We need 4,000 covers a year to close the rear of a 63 mm air cylinder; nothing passes through them. The outer face bears on a 65 x 2.5 mm retaining ring and is the datum. Inward from it, the body's bore narrows from 65 to 64 mm, a 60 x 2 mm O-ring seals on the 64 mm, and a 4 mm air feed opens at 7.5 mm. The piston's face stops at 10.5 mm against a urethane bumper 4.5 mm thick, 54.8 mm outside and 34 mm inside, with a 56.2 mm bead at its back. Inside the bumper, the piston's 24 mm hub stands 2.5 mm out from that face, and the bumper gives up to 1.35 mm. Proof pressure pushes with 4.8 kN, and each inward stroke can end in a knock of 11 kN.

This is a plate held at its rim and struck at every stroke, so the knock sets its thickness, not the pressure. Piston stop and bumper put the bumper's floor 6 mm from the outer face. That solid 6 mm of 6061-T6 is estimated to carry about 90 MPa, to be confirmed by test.

The whole disc is 8 mm thick. Its 2 mm recess centres the bumper, and an undercut holds the bead without glue or screws. The recess runs flat across the middle too, because the hub comes within 0.65 mm of its floor at the hardest knock. The rim is 64.6 mm at the ring, then slopes to 63.9 mm to meet the bore's lead-in. An O-ring groove 60.8 mm in diameter squeezes the cord from 2 to 1.6 mm.

The inner 2.5 mm is reduced to 60 mm. Without that step the rim would cover more than half of the feed; with it, air has a 2 mm wide ring to spread through.

All of it is round, so it is turned from bar and then hard anodised.

CAD program (FreeCAD, mm):

```python
"""Head cover. The outer face lies on z = 0."""

import FreeCAD as App
import Part
from FreeCAD import Vector
from math import radians, tan

EDGE = 0.5  # the nose's broken edge
LEAD_ANGLE = 20  # of each cone that leads a seal in (ISO 3601-2)
MOUTH_D = 65
SEAT_D = 64
RING_T = 2.5
SEAT_FLOAT = 0.2  # a closure is pushed in so much further, against the seat's lead-in, while its ring goes in
RING_GROOVE_W = 2.65
FLANGE_D, FLANGE_T = SEAT_D - 0.1, 5.5
STOP_D, STOP_CHAMFER, FLANGE_CHAMFER = 64.6, 0.2, 0.3  # the flange's rim, caught between the retaining ring and the seat's lead-in
COVER_L = 8
NOSE_D = 60
GASKET_Z, GASKET_GROOVE_W, GASKET_GROOVE_D = 2, 2.5, 60.8
BUMPER_SEAT_D, BUMPER_SEAT_DEPTH, BUMPER_LEAD, BUMPER_GROOVE_D, BUMPER_GROOVE_W = 55, 2, 0.3, 56.4, 1.1
BUMPER_ID = 34


def half_section(points):
    """The closed outline (radius, z) of a round piece."""
    corners = [Vector(r, 0, z) for r, z in points]
    return Part.Face(Part.makePolygon(corners + corners[:1]))


def band(inner_d, outer_d, z, width):
    """The section of a plain ring or groove."""
    return half_section([(inner_d / 2, z), (outer_d / 2, z), (outer_d / 2, z + width), (inner_d / 2, z + width)])


def lead_length(wide_d, narrow_d):
    """The length of a lead-in between two diameters."""
    return (wide_d - narrow_d) / 2 / tan(radians(LEAD_ANGLE))


def flange_rim(z, nose_z):
    """The cover's outside, from the retaining ring's side at z to the nose's face."""
    stop, r, nose = STOP_D / 2, FLANGE_D / 2, NOSE_D / 2
    cone_z = z + RING_GROOVE_W - RING_T - SEAT_FLOAT
    return [(stop - STOP_CHAMFER, z), (stop, z + STOP_CHAMFER), (stop, cone_z + lead_length(MOUTH_D, STOP_D)), (r, cone_z + lead_length(MOUTH_D, FLANGE_D)),
            (r, z + FLANGE_T - FLANGE_CHAMFER), (r - FLANGE_CHAMFER, z + FLANGE_T), (nose, z + FLANGE_T), (nose, nose_z - EDGE), (nose - EDGE, nose_z)]


def bumper_seat(z):
    """The recess that takes a bumper, in a face at z."""
    r = BUMPER_SEAT_D / 2
    return [(r + BUMPER_LEAD, z), (r, z - BUMPER_LEAD), (r, z - BUMPER_SEAT_DEPTH)]


def bumper_groove(z):
    """The undercut at that recess's floor, for the bumper's bead."""
    return band(BUMPER_ID, BUMPER_GROOVE_D, z - BUMPER_SEAT_DEPTH, BUMPER_GROOVE_W)


def revolve(section):
    """The round piece of a half section, about the z axis."""
    return section.revolve(Vector(0, 0, 0), Vector(0, 0, 1), 360)


cover = revolve(half_section([(0, 0), *flange_rim(0, COVER_L), *bumper_seat(COVER_L), (0, COVER_L - BUMPER_SEAT_DEPTH)]))
cover = cover.cut(revolve(band(GASKET_GROOVE_D, SEAT_D, GASKET_Z, GASKET_GROOVE_W)))
cover = cover.cut(revolve(bumper_groove(COVER_L)))

result = cover.removeSplitter()
Part.show(result)
```
